Main beam of a drone's right front wing, 1160 mm from root to tip. It also carries a rotor. x runs from the beam's middle to the tip.

- A 20 mm square joiner from the body slides 180 mm into the root end, held by an M5 from below at x = -550.
- A 19.8 mm square tongue enters the tip end by 55 mm, held by an M3 from below at x = 550.
- The rotor's bracket bears on the front face at x = -120: two M4 screws at ±6 mm from there, 4.4 mm below mid-height, into a 19.05 mm square block that slides along inside. Two 3 mm pins pass right through at ±15.6 mm, at mid-height.
- The rotor lifts up to 190 N, 48.5 mm ahead of the beam's middle line. Wind, the blades' pulse and a roll add up to 11.5 N m about x, which the bracket passes on to the beam.
- At most 25 mm high and wide. Ribs and skins are cut to suit and glued on.
- Outdoors; 24 a year.

Everything that enters is square and about 20 mm, so the beam is a square tube with a 20.4 mm bore. Drawn 7075-T6 tube of 22 x 0.8 mm gives that and weighs about 0.22 kg. It is sawn to length and drilled in a jig. Left bare, 7075 pits outdoors, most of all round steel pins, and glue lifts from it in damp. So after drilling, and before anything is glued on, the tube is dipped in a trivalent chromium conversion coating. The dip reaches the whole bore and the holes' edges, and leaves less than a micrometre, so the fits stay as they are. The pins scrape it as they are pressed in, so they go in wet with sealant. Flat faces also suit the glued ribs and skin.

Bending is greatest where the joiner ends, 280 mm inboard of the rotor: 190 N x 280 mm = 53 N m. With a section modulus of 454 mm³ that is 117 MPa, about a quarter of the alloy's yield, which leaves room for gusts. The rotor's offset twists the tube with 9.2 N m, and wind, pulse and roll add 11.5 N m at worst; as a closed section it carries these 20.7 N m at 29 MPa.

The holes stay small: 4.5 mm for the bracket's screws, through the front wall only; 3 mm for the pins, through both walls; and 5.5 and 3.4 mm in the underside near the ends. None lies in the stretch between joiner and bracket.

The part in build123d (millimetres):

```python
"""Right front spar. Conversion-coated inside and out, after drilling and before gluing."""

import math
from build123d import *

REAR_Z = 770
ROOT_X, BAY = 150, 580  # each front wing has two equal bays
TIP_X = ROOT_X + 2 * BAY
KINK_X, KINK_HALF, SWEEP = 550, 40, 43
CENTRE_X, OUTER_X = KINK_X - KINK_HALF, KINK_X + KINK_HALF
COS, SIN, TAN = (f(math.radians(SWEEP)) for f in (math.cos, math.sin, math.tan))
OUTER_SPAN = TIP_X - OUTER_X
BELLY_DEPTH = 15.3
SKIN = 0.6
GLUE = 0.1
SPAR = 22
SPAR_WALL = 0.8
SPAR_Z = -BELLY_DEPTH + SKIN + GLUE + SPAR / 2
JOINER = 20
JOINER_WALL = 1.5
JOINER_X = 330
BARREL_NUT = (10, 19)
WING_BOLT_IN = 30  # from a panel's end
CLEAR = {2.5: 2.9, 3: 3.4, 4: 4.5, 5: 5.5}
PYLON_X = 610
FORK_SCREW_X, FORK_SCREW_Z = 6, 4.4  # the bracket's screws: to each side of its middle, and below the beam's mid-height
SPAR_BLOCK = (19.05, 28)  # 3/4 inch bar, and its length
FORK_DOWEL = 4
SPRING_PIN = (3, SPAR + FORK_DOWEL)
BLOCK_STOP_X = (SPAR_BLOCK[1] + SPRING_PIN[0]) / 2 + GLUE
BOOM_D = 18
BOOM_Z = 322
POST_Z = (298, REAR_Z - BELLY_DEPTH - 0.5)
FIN_BOLTS = (28, 48)


def facing(origin, way, x_dir=None):
    """A place whose z points the given way."""
    return Plane(origin, x_dir=x_dir or ((0, 1, 0) if abs(Vector(way).normalized().X) > 0.9 else Vector(0, 1, 0).cross(Vector(way)) if way[0] else (1, 0, 0)), z_dir=way).location


def rod(d, start, end, place=Location()):
    """A round bar along a place's z."""
    return Solid.make_cylinder(d / 2, end - start, Plane((0, 0, start))).moved(place)


CUT = Mode.SUBTRACT
INNER_PYLON = PYLON_X - ROOT_X - BAY / 2  # from the inner bay's middle
SWEPT_SPAR = round(OUTER_SPAN / COS - SPAR * TAN - 1)
UP = (0, 0, 1)
AFT = (0, -1, 0)


def spar_holes(pylon, below):
    """Holes of a spar: mouth, direction, diameter, depth."""
    screws = [((pylon + side * FORK_SCREW_X, SPAR / 2, -FORK_SCREW_Z), AFT, CLEAR[4], 2 * SPAR_WALL) for side in (-1, 1)]
    stops = [((pylon + side * BLOCK_STOP_X, SPAR / 2, 0), AFT, SPRING_PIN[0], SPAR) for side in (-1, 1)]
    return [*screws, *stops, *(((x, 0, -SPAR / 2), UP, d, 2 * SPAR_WALL) for x, d in below)]


JOINER_BOLTS = [side * (ROOT_X + WING_BOLT_IN) for side in (0, -1, 1)]
POST_LENGTH = POST_Z[1] - POST_Z[0]
TENON_TOP = REAR_Z + SPAR_Z - SPAR / 2
TUBES = {
    "right front spar": (SPAR, SPAR_WALL, 2 * BAY, spar_holes(INNER_PYLON - BAY / 2, [(WING_BOLT_IN - BAY, CLEAR[5]), (BAY - WING_BOLT_IN, CLEAR[3])])),
    "left front spar": (SPAR, SPAR_WALL, 2 * BAY, spar_holes(BAY / 2 - INNER_PYLON, [(BAY - WING_BOLT_IN, CLEAR[5]), (WING_BOLT_IN - BAY, CLEAR[3])])),
    "centre spar": (SPAR, SPAR_WALL, 2 * CENTRE_X, spar_holes(0, [(x, CLEAR[5]) for x in (WING_BOLT_IN - CENTRE_X, 0, CENTRE_X - WING_BOLT_IN)])),
    "swept spar": (SPAR, SPAR_WALL, SWEPT_SPAR, []),
    "root joiner": (JOINER, JOINER_WALL, 2 * JOINER_X, [*(((x, 0, -JOINER / 2), UP, CLEAR[5], 2 * JOINER_WALL) for x in JOINER_BOLTS),
                                                        *(((x, JOINER / 2, 0), AFT, BARREL_NUT[0] + GLUE, JOINER) for x in JOINER_BOLTS)]),
    "fin post": (SPAR, SPAR_WALL, POST_LENGTH, [((BOOM_Z - sum(POST_Z) / 2, SPAR / 2, 0), AFT, BOOM_D + GLUE, SPAR),
                                               *(((TENON_TOP - drop - sum(POST_Z) / 2, 0, -SPAR / 2), UP, CLEAR[5], SPAR) for drop in FIN_BOLTS)]),
}
TUBE_CORNER = 1
name = "right front spar"

size, wall, length, holes = TUBES[name]
with BuildPart() as part:
    with BuildSketch(Plane.YZ):
        RectangleRounded(size, size, TUBE_CORNER)
        Rectangle(size - 2 * wall, size - 2 * wall, mode=CUT)
    extrude(amount=length / 2, both=True)
    for at, way, d, depth in holes:
        add(rod(d, 0, depth, facing(at, way)), mode=CUT)

result = part.part
```
